Design the front half of a toy robot's head; 60,000 a year. The datum is the neck axis at the top of the chest's neck floor. The back half meets yours in the plane through that axis. It has recesses 4.8 mm wide and 1 mm deep at 15 mm each side, 49.5 up, and 11 mm each side, 13 up. Its 2.6 mm self-tapping screws stand 7 mm out of them.

The head turns by hand in a 20.4 mm hole. That floor lies 0.15 to 3.05 mm below the datum, and an 18 × 1.5 O-ring gives friction. Four leads pass up the neck. The chest's collar stands round the jaw, 25.5 mm out at the sides and 26.5 in front, and the head turns 30 degrees each way in it. Its rim slopes from 17 mm up at the sides to 2 in front.

A dark visor, 19 to 44.6 mm up, is cemented inside your wall and must show eye lamps 9 mm each side, 31 up. Ear pods plug in 34 mm up, 26.5 mm out, on 7 mm stems with a flat 3.1 mm above their axis. A face shield swings past: its arms are 26.7 mm out, its ridge 35 mm ahead at ear height. A child may lift the 950 g robot by the head.

This half has to look like a face and also be half a bearing. It is moulded in ABS with 1.8 mm walls and pulls straight forward, so the skin leans 1.5 degrees.

The neck is half of a 20 mm spigot with an 18 mm groove. In the 20.4 mm hole the 1.5 mm ring has 1.2 mm of room, a squeeze of a fifth. Under the floor a 26 mm flange carries the robot's 9.3 N when it is lifted by the head. A 14.8 mm bore passes the leads.

The window is 44 mm wide and runs from 21.6 to 42.6 mm up, which leaves the visor an edge to be cemented above and below. At its sides the skin runs nearly along the pull and would end in a feather edge, so flat lands blunt it.

Four bosses have 4.6 mm spigots, which locate the halves, and 2.15 mm pilot holes. If these holes ended 11 mm deep, the bosses beyond would be solid, up to 5.9 mm thick behind a 1.8 mm wall, and would leave sink marks on the face. So the holes are cored on to 1.3 mm from the skin, or up to 1.9 mm where a cheek panel lies over them. Their core pins are keyed and have ends that follow the skin; flat ends would leave lumps over 3 mm thick behind its slope. Round the holes there are still rings up to 2.2 mm thick, more than the wall, so a groove 0.5 mm deep inside thins the wall round each boss's foot. The ear seats are half holes with a flat at the top, so the pods can't turn. A crest, cheek panels and a chin plate with a vent shape the face.

The part in CadQuery (millimetres):

```python
"""Helmet front."""

import math
import cadquery as cq

WALL = 1.8
DRAFT = 0.6
SKIN_DRAFT = 1.5
END_DRAFT = 0.8
CEMENT = 0.06
ARCH_STEPS, LOFT_ROWS = 12, 22
DEEP, FAR = 48, 400  # beyond every wall; beyond every piece
PILOT_D = 2.15
BOSS_D = 5.4
PILOT_DEPTH = 11
SPIGOT_D = 4.6
SPIGOT_H = 1
FOOT_GROOVE, FOOT_GROOVE_D = 0.5, 8.6  # depth and outer diameter of the groove round a boss's foot
SWIVEL_R, SWIVEL_BORE, SWIVEL_FLOOR, SWIVEL_FLANGE_R, SWIVEL_END = 10, 7.4, 3.3, 13, 5.6
RING_BORE = 18
HELMET = ((2, 8.5, 25, 12, 2.6), (7, 15.5, 28, 17, 2.2), (13, 22, 29.5, 22, 2.1), (22, 25, 30, 26, 2.1), (34, 26, 30, 28, 2.2),
          (44, 25.2, 28.5, 27, 2.3), (52, 22.2, 24, 23, 2.3), (58, 15, 16, 15.5, 2.2), (60.5, 4, 4, 4, 2))
VISOR_WINDOW = ((11.3, 21.6, 4), (19.6, 29.8, 6), (22, 34.3, 4), (22, 42.2, 0.8), (19.8, 42.6, 0.8), (12, 38, 2), (9, 37.4, 2), (3.4, 33.5, 2))
WINDOW_LAND = 14.6
CREST, CREST_RISE = ((3.2, 34.6), (6.2, 40), (7.2, 54), (4, 65)), 1.4
EAR_STUD_D, EAR_STUD_X, EAR_STUD_R = 2.6, 26, 11.2
CHIN_PLATE, CHIN_RECESS, CHIN_HOLE, CHIN_Z = ((7, 4.6), (5.6, 20)), (3.6, 6.2, 13.8), 2.8, 9
CHEEK = ((9.5, 7.5), (18.5, 15.5), (21, 25), (11.5, 17.5))
EAR_Z = 34
EAR_X = 26.5
EAR_STEM = 7
EAR_FLAT = 3.1
HEAD_SCREWS = ((-15, 49.5), (15, 49.5), (-11, 13), (11, 13))


def FRONT(u, v, w):
    return cq.Vector(u, -w, v)


def OUTER(u, v, w):
    return cq.Vector(w, u, v)


def tan(degrees):
    return math.tan(math.radians(degrees))


def polar(radius, degrees):
    return radius * math.cos(math.radians(degrees)), radius * math.sin(math.radians(degrees))


def spread(rows, count):
    """Rows at even steps, on curves that pass through the given ones and never overshoot them."""
    steps = [math.hypot(b[0] - a[0], max(abs(q - p) for p, q in zip(a[1:4], b[1:4]))) for a, b in zip(rows, rows[1:])]
    rates = [[(q - p) / h for p, q in zip(a, b)] for a, b, h in zip(rows, rows[1:], steps)]
    slopes = [rates[0], *([2 * p * q / (p + q) if p * q > 0 else 0 for p, q in zip(a, b)] for a, b in zip(rates, rates[1:])), rates[-1]]
    out = []
    for i in range(count):
        s, k = i * sum(steps) / (count - 1), 0
        while k < len(steps) - 1 and s > steps[k]:
            s, k = s - steps[k], k + 1
        t, h = s / steps[k], steps[k]
        out.append(tuple((1 + 2 * t) * (1 - t) ** 2 * a + t * (1 - t) ** 2 * h * p + t * t * (3 - 2 * t) * b + t * t * (t - 1) * h * q
                         for a, b, p, q in zip(rows[k], rows[k + 1], slopes[k], slopes[k + 1])))
    return out


def row_at(v, sunk=0):
    """The section at v of the face that lies `sunk` under the skin, or above it if negative."""
    fine = spread(HELMET, 600)
    k = min(max(sum(r[0] < v for r in fine), 1), len(fine) - 1)
    share = min(max((v - fine[k - 1][0]) / (fine[k][0] - fine[k - 1][0]), 0), 1)
    here = (v, *(p + (q - p) * share for p, q in zip(fine[k - 1][1:], fine[k][1:])))
    near = [r for r in fine if abs(r[0] - v) <= abs(sunk) + 1e-9] + [here] * (HELMET[0][0] <= v <= HELMET[-1][0])
    pick = min if sunk > 0 else max
    ball = lambda r: math.copysign(math.sqrt(max(sunk ** 2 - (r[0] - v) ** 2, 0)), sunk)
    return (v, *(pick(r[i] - ball(r) for r in near) for i in (1, 2, 3)), here[4])


def height(u, v):
    """How far the skin stands above the parting face at u, v."""
    _, half, front, _, n = row_at(v)
    return front * max(1 - abs(u / half) ** n, 0) ** (1 / n)


def arch(place, half, high, n, lean, foot):
    """Half a superellipse of fullness n, from w = -foot up to high, whose flanks lean in for draft."""
    rise = high + foot
    lean = min(lean * rise, 0.5 * half)
    fine = []
    for k in range(201):
        c, s = math.cos(k * math.pi / 200), math.sin(k * math.pi / 200) * (0 < k < 200)
        fine.append(((half - lean * s ** (2 / n)) * math.copysign(abs(c) ** (2 / n), c), rise * s ** (2 / n) - foot))
    run = [0]
    for a, b in zip(fine, fine[1:]):
        run.append(run[-1] + math.hypot((b[0] - a[0]) / half, (b[1] - a[1]) / rise))
    points = [place(*fine[0])]
    for k in range(1, ARCH_STEPS):
        s = run[-1] * k / ARCH_STEPS
        i = sum(r <= s for r in run) - 1
        points.append(place(*(p + (q - p) * (s - run[i]) / (run[i + 1] - run[i]) for p, q in zip(fine[i], fine[i + 1]))))
    points.append(place(*fine[-1]))
    ways = [(place(-lean, way * rise) - place(0, 0)) * (run[-1] / ARCH_STEPS) for way in (1, -1)]
    return cq.Edge.makeSpline(points, tangents=ways, parameters=list(range(ARCH_STEPS + 1)), scale=False)


def sections(sunk):
    """The rows to loft through."""
    first, last = HELMET[0][0], HELMET[-1][0]
    low, high = first + sunk, last - sunk
    out = [row_at(low + (r[0] - first) * (high - low) / (last - first), sunk) for r in spread(HELMET, LOFT_ROWS)]
    return spread(out, LOFT_ROWS) if sunk else out


def helmet(sunk=0, foot=0.5):
    """The front half of the smooth body through the rows (v, half width, front, back, fullness), drafted all round and reaching a little past the parting face."""
    rows, wires = sections(sunk), []
    for k, (v, half, front, _, n) in enumerate(rows):
        a, b = rows[max(k - 1, 0)], rows[min(k + 1, len(rows) - 1)]
        lean = tan(SKIN_DRAFT) * min(math.hypot(1, abs(b[1] - a[1]) / (b[0] - a[0])), 3)
        tilt = tan(END_DRAFT) * (1 - 2 * k / (len(rows) - 1))
        curve = arch(lambda u, w: FRONT(u, v + tilt * w, w), half, front, n, lean, foot + 0.2 * max(sunk, 0))
        wires.append(cq.Wire.assembleEdges([curve, cq.Edge.makeLine(curve.endPoint(), curve.startPoint())]))
    return cq.Solid.makeLoft(wires)


def outline(corners, w, grow=0):
    """A closed outline at height w through corners (u, v) or (u, v, radius), grown all round."""
    points = [cq.Vector(*c[:2]) for c in corners]
    hand = math.copysign(1, sum(a.cross(b).z for a, b in zip(points, points[1:] + points[:1])))
    bends = []
    for k, p in enumerate(points):
        come, go = (p - points[k - 1]).normalized(), (points[(k + 1) % len(points)] - p).normalized()
        normals = cq.Vector(come.y + go.y, -come.x - go.x) * hand
        p = p + normals * (grow / (1 + come.dot(go)))
        if len(corners[k]) == 2:
            bends.append([p])
            continue
        radius = max(corners[k][2] + grow * math.copysign(1, come.cross(go).z * hand), 0.1)
        turn = math.acos(come.dot(go)) / 2
        bends.append([p - come * (radius * math.tan(turn)), p + (go - come).normalized() * (radius * (1 / math.cos(turn) - 1)), p + go * (radius * math.tan(turn))])
    bends = [[FRONT(p.x, p.y, w) for p in bend] for bend in bends]
    edges = []
    for bend, following in zip(bends, bends[1:] + bends[:1]):
        if len(bend) == 3:
            edges.append(cq.Edge.makeThreePointArc(*bend))
        edges.append(cq.Edge.makeLine(bend[-1], following[0]))
    return cq.Wire.assembleEdges(edges)


def prism(corners, w0, w1, draft=DRAFT, grow=0):
    """The outline drawn from w0 to w1. It narrows on the way by the draft, or widens if that is negative."""
    return cq.Solid.makeLoft([outline(corners, w0, grow), outline(corners, w1, grow - abs(w1 - w0) * tan(draft))], True)


def oblong(u0, u1, v0, v1):
    return [(u0, v0), (u1, v0), (u1, v1), (u0, v1)]


def mirrored(corners):
    """A symmetric outline from its half on the side of positive u."""
    return [*corners, *((-u, *rest) for u, *rest in reversed(corners) if u)]


def post(side, at, diameter, w0, w1, draft=DRAFT):
    """A round post or hole, of that diameter at w0, that narrows toward w1 by the draft."""
    plane, length = cq.Plane(side(*at, w0), xDir=side(*polar(1, 37), 0), normal=side(0, 0, w1 - w0)), abs(w1 - w0)
    return cq.Solid.makeCone(diameter / 2, diameter / 2 - length * tan(draft), length).moved(cq.Location(plane))


def turned(profile):
    """A profile of (radius, z), turned about the z axis, with its seam clear of the parting face."""
    plane = cq.Plane((0, 0, 0), xDir=(3, 4, 0), normal=(4, -3, 0))
    return cq.Workplane(plane).polyline(profile).close().revolve(360, (0, 0, 0), (0, 1, 0)).val()


def below(w=0):
    """All that lies under the height w."""
    return cq.Workplane().box(2 * FAR, FAR, 2 * FAR, centered=(True, False, True)).translate((0, -w, 0))


def relief(corners, rise, draft=6):
    """A panel that follows the skin and stands `rise` above it."""
    heights = [height(*c) for c in corners]
    w0, w1 = max(min(heights) - 4, 0.6), max(*heights, height(*(sum(c[k] for c in corners) / len(corners) for k in (0, 1)))) + 5
    blank = prism(corners, w0, w1, draft, (sum(heights) / len(heights) - w0) * tan(draft))
    return blank.intersect(helmet(-rise))


def together(shapes):
    """Several shapes on one workplane, to be joined or cut at once."""
    return cq.Workplane().add(list(shapes))


def bosses(places):
    return [post(FRONT, at, BOSS_D, -2, DEEP, -DRAFT) for at in places]


def spigots(places):
    return [post(FRONT, at, SPIGOT_D, 0.5, -SPIGOT_H) for at in places]


def pilots(places, depth=PILOT_DEPTH):
    return [post(FRONT, at, PILOT_D, -SPIGOT_H - 0.1, depth) for at in places]


def swivel_spigot(top):
    groove, ring = RING_BORE / 2, -SWIVEL_FLOOR / 2
    return turned([(0, top), (SWIVEL_R, top), (SWIVEL_R, ring + 1.1), (groove, ring + 1), (groove, ring - 1), (SWIVEL_R, ring - 1.1), (SWIVEL_R, -SWIVEL_FLOOR - 0.15),
                   (SWIVEL_FLANGE_R, -SWIVEL_FLOOR - 0.3), (SWIVEL_FLANGE_R, -SWIVEL_END + 0.3), (1, -SWIVEL_END - 0.4), (0, -SWIVEL_END - 0.4)])


def swivel_way(top):
    return turned([(0, top), (SWIVEL_BORE, top), (SWIVEL_BORE, -SWIVEL_END - 3), (0, -SWIVEL_END - 3)])


def visor_window():
    return prism(mirrored(VISOR_WINDOW), 3, DEEP, -DRAFT)


def window_lands():
    """They blunt the window's outer edges, where the skin runs along the pull."""
    (x, low, _), (_, high, _) = VISOR_WINDOW[2:4]
    land = oblong(x - 1.5, x + 5, low - 2, high + 0.4)
    return [prism([(s * u, v) for u, v in land], WINDOW_LAND, DEEP, -DRAFT) for s in (1, -1)]


def helmet_notches():
    """Seats of the ear pods, half in each shell. A flat at the top clocks each pod"""
    flat = cq.Workplane().box(4 * DEEP, DEEP, DEEP, centered=(True, True, False)).translate((0, 0, EAR_Z + EAR_FLAT + CEMENT))
    seat = cq.Workplane("YZ", origin=(EAR_X - 5, 0, EAR_Z)).circle(EAR_STEM / 2 + CEMENT).extrude(DEEP - EAR_X + 5).cut(flat)
    return [seat.val(), seat.mirror("YZ").val()]


def ear_stud(s, up):
    plane = cq.Plane((0, 0, EAR_Z + up * EAR_STUD_R), xDir=(0, 4, 5), normal=(0, 5 * s, -4 * s))
    return (
        cq.Workplane(plane)
        .moveTo(0, EAR_STUD_X - 2)
        .lineTo(EAR_STUD_D / 2, EAR_STUD_X - 2)
        .lineTo(EAR_STUD_D / 2, EAR_STUD_X - 0.7)
        .tangentArcPoint((EAR_STUD_D / 2 - 0.7, EAR_STUD_X), relative=False)
        .lineTo(0, EAR_STUD_X)
        .close()
        .revolve(360, (0, 0, 0), (0, 1, 0))
        .val()
    )


def helmet_fittings():
    collar = turned([(0, 0.1), (1, 0.1), (SWIVEL_FLANGE_R, 0.3), (SWIVEL_FLANGE_R, 2.2), (SWIVEL_R, 6), (0, 6)])
    ears = [post(OUTER, (0, EAR_Z), 12, s * (EAR_X - 2), s * EAR_X, 20) for s in (1, -1)]
    studs = [ear_stud(s, up) for s in (1, -1) for up in (1, -1)]
    return [collar, swivel_spigot(1), *ears, *studs]


def crest():
    """It runs from the brow over the top."""
    return prism(mirrored(CREST), -0.3, DEEP, SKIN_DRAFT, 0.7).intersect(helmet(-CREST_RISE))


thinned = helmet(WALL - FOOT_GROOVE)  # how far grooves and pilot holes reach into the wall, against sink marks
room = (
    cq.Workplane(obj=helmet(WALL))
    .union(together(post(FRONT, at, FOOT_GROOVE_D, 5, DEEP).intersect(thinned) for at in HEAD_SCREWS))
    .cut(together(bosses(HEAD_SCREWS)))
)
chin_recess = prism(oblong(-CHIN_RECESS[0], *CHIN_RECESS), 20, DEEP, -DRAFT).cut(helmet(-0.35))
pin_room = below(PILOT_DEPTH).union(thinned).val()  # the core pins' ends follow the skin

half = (
    cq.Workplane(obj=helmet())
    .union(together(helmet_fittings()))
    .union(together([crest(), relief(mirrored(CHIN_PLATE), 1)]))
    .union(together(relief([(s * u, v) for u, v in CHEEK], 0.6) for s in (1, -1)))
    .cut(below())
    .cut(room)
    .cut(together([swivel_way(7)]))
    .cut(together([chin_recess]))
    .cut(together([visor_window(), post(FRONT, (0, CHIN_Z), CHIN_HOLE, 20, DEEP, -DRAFT), *helmet_notches()]))
    .cut(together(window_lands()))
    .union(together(spigots(HEAD_SCREWS)))
    .cut(together(hole.intersect(pin_room) for hole in pilots(HEAD_SCREWS, DEEP)))
)

result = half
```
